Below the two outer windings of a flat induction heater, which lie between radii 48 and 87 mm and between 120 and 150 mm and work at 21 to 42 kHz, this part must lead the flux back so that it heats the work above and not the electronics beneath. Measured down from the windings' underside, a plastic carrier takes the first 2.5 mm and an aluminium screen lies at 12.5 mm; cooling air and 4 mm thick leads share the space between, the carrier's rim stands at radius 153.9 mm, and three 12 mm screw wells pass at radius 103 mm, 120° apart. The heater is carried in one hand and may weigh 7.5 kg, of which everything else takes 5.9 kg; 4,000 heaters are built a year, each with a full set of twelve equal pieces.

A closed ring of ferrite would lead the flux best, but at 5 mm thick it would weigh about 1.6 kg and use up the whole allowance. Twelve separate bars weigh 12 x 11.8 cm³ x 4.8 g/cm³ = 0.68 kg. They also leave gaps for the screw wells and the windings' leads.

Each bar is 105 mm long and lies from radius 47.5 to 152.5 mm, so it passes under both windings from edge to edge. It widens from 15 to 30 mm, because the circle to be covered grows outward: bars 15 mm wide throughout would cover only 19 % of it at the outer end, against 38 % now.

The 5 mm thickness leaves another 5 mm above the screen for air and leads.

MnZn ferrite carries flux at these frequencies with small losses. It is pressed and fired, so the bar is a plain flat shape without undercuts, its corners rounded by 0.8 mm against chipping. One press tool makes all 48,000 a year.

The part in FreeCAD (millimetres):

```python
"""Ferrite bar. The origin is the middle of its top face, 2.5 mm below the windings' underside and 100 mm from their axis; x points outward, z up."""

import FreeCAD as App
import Part
from FreeCAD import Vector

FERRITE_L, FERRITE_WS, FERRITE_T = 105, (15, 30), 5  # the bars widen outward
FERRITE_CORNER = 0.8


def bar_outline():
    side = [(-FERRITE_L / 2, FERRITE_WS[0] / 2), (FERRITE_L / 2, FERRITE_WS[1] / 2)]
    points = [Vector(x, -y, 0) for x, y in side] + [Vector(x, y, 0) for x, y in side[::-1]]
    return Part.Face(Part.makePolygon(points + points[:1]))


def make_ferrite_bar():
    bar = bar_outline().extrude(Vector(0, 0, -FERRITE_T))
    corners = [e for e in bar.Edges if e.BoundBox.ZLength > FERRITE_T / 2]
    return bar.makeFillet(FERRITE_CORNER, corners)


result = make_ferrite_bar()
Part.show(result)
```
